This outer housing of a prosthetic forearm joins the hand to the wearer's limb socket. Heights are from the open lower end, angles from the middle of the back toward the little finger.

- Wrist: a 48 mm spigot, 8 mm deep, enters at 172 mm; four M3 screws from below on a 42 mm circle; 35 mm wrist parts pass through.
- Limb socket: rim 73.4 mm across and 12 mm high, from height 0; flats 8.5 mm wide at radius 35.35 mm, with M2.5 threads, at -39°, 81° and 201°, height 8. Its 62.6 mm deck lies at 73 to 76, with a flat 26.5 mm from the axis at 21°, so that it passes the charging socket, which reaches in to 28.2 mm.
- Battery and charging board: within 30 mm of the axis up to 86, 27.5 mm up to 121 and 25 mm up to 149. Leads aside, they keep within 24 mm toward the charging socket, and above 121 they end 1.4 mm past the axis on the palm side, which leaves room for the switch.
- M12 charging socket at 21°, height 25; M10 valve at 180°, 61; 15 mm switch at 180°, 138, safe from armrests; 3 mm light pipe at 180°, 101.
- Load: 28 N pull, 3 N m bending at the wrist.
- Worn daily, in rain.
- Must pass a 95 mm sleeve.
- 100 a year.

A tapered shell with a ledge inside, a shoulder and sunk panels would need a complicated mould. At 100 a year I print it in PA12 powder and paint it.

The wall is 3 mm, and 1.7 mm under the deepest groove. At the top a 4 mm ledge carries the wrist's spigot, and the four screws pull through it. At the bottom a shoulder of 69.6 mm bore overlaps the socket's rim by 1.9 mm between the keys and takes the limb's push. Three keys, 8 mm wide, enter the rim's flats and take the twist; 1.75 mm of material lies under each screw head. The key faces lie at radius 35.65 mm and clear the flats by 0.3 mm; at 35.4 mm they would clear them by only 0.05 mm, less than painted powder prints hold. The deck bears in the shell further up, so bending is shared between two places 60 mm apart.

The charging socket, valve and switch need flat seats on a round wall. Each gets a 2 mm panel in a boss that joins the wall all round. The switch's panel is sunk, so that neither a flat armrest nor an armrest's edge across the arm can work it: the rocker rises 3.4 mm from its seat at radius 23.5 mm, and ends 2.3 mm under the shell's crown and 0.8 mm under the sides of its well. With the seat 2 mm further out, a flat armrest would still miss it, but an edge would not, because the shell is round and the rocker would stand 1.2 mm above those sides. The switch clears the battery's tray by 3 mm. The outside also has shallow grooves and a swelling on the thumb side.

The bare shell would not keep rain off the battery and charging board. The 0.3 mm gap round the limb socket's rim faces up when the arm hangs, and a plain charging socket and switch have no seals. Nor would anything seal the wrist's spigot, or the heads of the valve and the three rim screws, to the shell. So the rim, the spigot, both flanges and these four heads are bedded in a 1 mm bead of silicone sealant, which is cut at the rim for service, and laid anew there and under the four heads after it; the charging socket has a rubber plug, and the switch is a sealed one for the same hole. When the hand is raised, rain that has entered it could still run down the wrist's 18 mm bore, which the leads pass through. I ask the wrist's designer to close that bore round them with a soft plug.

The model, in FreeCAD:

```python
"""Forearm shell."""

import math
import FreeCAD as App
import Part
from FreeCAD import Vector


def polar(radius, angle):
    return radius * math.cos(math.radians(angle)), radius * math.sin(math.radians(angle))


RECEIVER_D, RECEIVER_FOOT, RECEIVER_CIRCLE = 48, -8, 42
FOREARM, FOREARM_WALL, LEDGE = 172, 3, 4
FOREARM_SIDE = [(40, 0), (40.1, 17), (39.1, 34), (37.3, 51), (35.4, 68), (33.3, 89), (31.6, 110), (30.3, 126), (29.3, 142), (28.4, 157), (27.8, FOREARM)]  # radius, z
SWELLING, SWELLING_AT = [(33, 0), (33.4, 17), (31.9, 34), (29, 50), (24, 72)], (9, -116)
GROOVES = [
    (2, 1.1, [(-165, 150), (-135, 158), (-108, 152), (-87, 140), (-66, 134.5), (-51, 137.5), (-37, 144), (-23, 150.5), (-9, 155.5), (6, 159), (23, 160), (42, 158), (62, 153), (95, 140), (125, 135), (155, 142)]),
    (3.2, 1.3, [(135, 90), (110, 106), (85, 116), (57, 122.5), (32, 126), (11, 126.5), (-4, 124.5), (-18, 121), (-31, 116), (-43, 109), (-51, 101), (-53, 90), (-50, 74), (-45, 56), (-38, 37), (-31, 24), (-22, 15), (-9, 11), (7, 10), (25, 11), (43, 14), (75, 22), (105, 38), (128, 62)]),
    (7, 0.6, [(-39, 97), (-36, 80), (-31, 62), (-24, 45), (-17, 30)]),
    (4, 0.8, [(-97, 60), (-88, 43), (-81, 31), (-76, 17), (-72, 2)]),
    (9, 0.6, [(-33, 25), (-39, 19), (-45, 13.5), (-51, 8), (-57, 3)]),
]
SOCKET_AT, SOCKET_SEAT, PANEL = (21, 25), 37.6, 2  # degrees and z, radius of the flat, its thickness
SWITCH_AT, SWITCH_SEAT, SWITCH_WELL = (180, 138), 23.5, 21  # the rocker ends under the sides of its well, so that an armrest's edge across the arm misses it too
BASE_SCREWS, BASE_SCREW_Z, BASE_SCREW_SEAT = (-39, 81, 201), 8, 37.4
RIM_HIGH = 12
DECK_TOP = 76
SHOULDER_D = 69.6
KEY_WIDE = 8
KEY_FACE = 35.65  # 0.3 clear of the rim's flats
VALVE_AT = (180, 61)
VALVE_SEAT = 34.5
VALVE_HEAD = 15
VALVE_THREAD = 10
LIGHT_PIPE = 3
CHARGE_LAMP = (-0.8, 3.4)
CHARGER_Z = 28


def between(table, at):
    """The row of a table at that value of its first column."""
    a, b = next(pair for pair in zip(table, table[1:]) if pair[1][0] >= at)
    return [u + (v - u) * (at - a[0]) / (b[0] - a[0]) for u, v in zip(a, b)]


def radial(angle, radius, z):
    """A place on a round wall, its z pointing outward; 0 degrees is the middle of the back."""
    turn = App.Rotation(Vector(0, 0, 1), angle)
    return App.Placement(turn.multVec(Vector(0, -radius, z)), turn * App.Rotation(Vector(1, 0, 0), 90))


def cylinder(place, radius, low, high):
    """A cylinder along the z of a place, from low to high."""
    return Part.makeCylinder(radius, high - low, Vector(0, 0, low)).transformed(place.toMatrix())


def turned(*side):
    """A solid of revolution about z through (radius, z) corners."""
    points = [Vector(r, 0, z) for r, z in side]
    face = Part.Face(Part.makePolygon(points + points[:1]))
    return face.revolve(Vector(0, 0, 0), Vector(0, 0, 1), 360)


def flared(side, wall=0.0):
    """A solid of revolution whose side is a smooth curve through (radius, z) points."""
    points = [Vector(0, r - wall, z) for r, z in side]
    curve = Part.BSplineCurve()
    curve.interpolate(points)
    feet = [points[-1], Vector(0, 0, side[-1][1]), Vector(0, 0, side[0][1]), points[0]]
    face = Part.Face(Part.Wire([curve.toShape(), *[Part.makeLine(a, b) for a, b in zip(feet, feet[1:])]]))
    return face.revolve(Vector(0, 0, 0), Vector(0, 0, 1), 360)


def groove(cutter, deep, path):
    radii, points = [(z, r) for r, z in FOREARM_SIDE], []
    for k, (angle, z) in enumerate(path):
        sunk = deep if 0 < k < len(path) - 1 else -0.4
        points.append(radial(angle, between(radii, z)[1] + cutter - sunk, z).Base)
    way = Part.BSplineCurve()
    way.interpolate(points)
    first, last = way.FirstParameter, way.LastParameter

    along = way.toShape().tangentAt(first)
    outward = along.cross(radial(path[0][0], 1, 0).Base).cross(along)
    circle = Part.makeCircle(cutter)
    circle.Placement = App.Placement(points[0], App.Rotation(outward, along.cross(outward), along, "ZXY"))

    stretches = len(path) // 4
    length = way.length()
    stops = [first, *[way.parameterAtDistance(length * k / stretches, first) for k in range(1, stretches)], last]
    spine = Part.Wire([way.toShape(a, b) for a, b in zip(stops, stops[1:])])
    return spine.makePipeShell([Part.Wire([circle])], True, False)


LEDGE_FOOT = FOREARM + RECEIVER_FOOT - LEDGE
SOCKET_PLACE, SWITCH_PLACE = radial(SOCKET_AT[0], SOCKET_SEAT, SOCKET_AT[1]), radial(SWITCH_AT[0], SWITCH_SEAT, SWITCH_AT[1])
VALVE_PLACE = radial(VALVE_AT[0], VALVE_SEAT, VALVE_AT[1])
LAMP_Z = DECK_TOP + CHARGER_Z - CHARGE_LAMP[1]
LIGHT_PIPE_PLACE = App.Placement(Vector(CHARGE_LAMP[0], 0, 0), App.Rotation()) * radial(180, between([(z, r) for r, z in FOREARM_SIDE], LAMP_Z)[1], LAMP_Z)


def base_screw_places(radius):
    return [radial(angle, radius, BASE_SCREW_Z) for angle in BASE_SCREWS]


def make_forearm_shell():
    shell = flared(FOREARM_SIDE)
    top = [e for e in shell.Edges if isinstance(e.Curve, Part.Circle) and abs(e.CenterOfMass.z - FOREARM) < 0.01]
    shell = shell.makeFillet(1.5, top)
    swelling = flared(SWELLING).translated(Vector(0, -SWELLING_AT[0], 0))
    swelling = swelling.rotated(Vector(0, 0, 0), Vector(0, 0, 1), SWELLING_AT[1])
    shell = shell.fuse(swelling).removeSplitter()
    for cutter, deep, path in GROOVES:
        shell = shell.cut(groove(cutter, deep, path))
    shell = shell.cut(flared(FOREARM_SIDE[:-1] + [(FOREARM_SIDE[-2][0] - 0.1, LEDGE_FOOT)], FOREARM_WALL))
    shell = shell.cut(Part.makeCylinder(RECEIVER_D / 2 + 0.15, -RECEIVER_FOOT, Vector(0, 0, FOREARM + RECEIVER_FOOT)))
    shell = shell.cut(Part.makeCylinder(18, 20, Vector(0, 0, FOREARM - 20)))
    for k in range(4):
        shell = shell.cut(Part.makeCylinder(3.4 / 2, LEDGE + 1, Vector(*polar(RECEIVER_CIRCLE / 2, 45 + 90 * k), LEDGE_FOOT)))

    wall, r = FOREARM_SIDE[0][0] - FOREARM_WALL / 2, SHOULDER_D / 2
    shell = shell.fuse(turned((wall, RIM_HIGH), (r, RIM_HIGH), (r, RIM_HIGH + 2), (wall, RIM_HIGH + 5))).removeSplitter()
    for place in base_screw_places(KEY_FACE):
        key = Part.makeBox(KEY_WIDE, RIM_HIGH - 3, wall - KEY_FACE - 0.3, Vector(-KEY_WIDE / 2, 3 - BASE_SCREW_Z, 0))
        shell = shell.fuse(key.transformed(place.toMatrix())).removeSplitter()

    for place, seat, hole in ((SOCKET_PLACE, 15.4, 12.2), (SWITCH_PLACE, SWITCH_WELL, 15), (VALVE_PLACE, VALVE_HEAD + 1.4, VALVE_THREAD + 0.8)):  # flat panels, each in a boss that meets the wall all round
        boss = cylinder(place, seat / 2 + 2.5, -PANEL, 5).common(flared(FOREARM_SIDE, FOREARM_WALL / 2))
        shell = shell.fuse(boss).removeSplitter()
        shell = shell.cut(cylinder(place, seat / 2, 0, 8))
        shell = shell.cut(cylinder(place, hole / 2, -6, 6))
        shell = shell.cut(cylinder(place, seat / 2 + 1, -PANEL - 4, -PANEL))

    for place in base_screw_places(BASE_SCREW_SEAT):
        shell = shell.cut(cylinder(place, 2.45, 0, 5))
        shell = shell.cut(cylinder(place, 1.45, -3, 3))
    return shell.cut(cylinder(LIGHT_PIPE_PLACE, LIGHT_PIPE / 2 + 0.1, -5, 5))


result = make_forearm_shell()
Part.show(result)
```
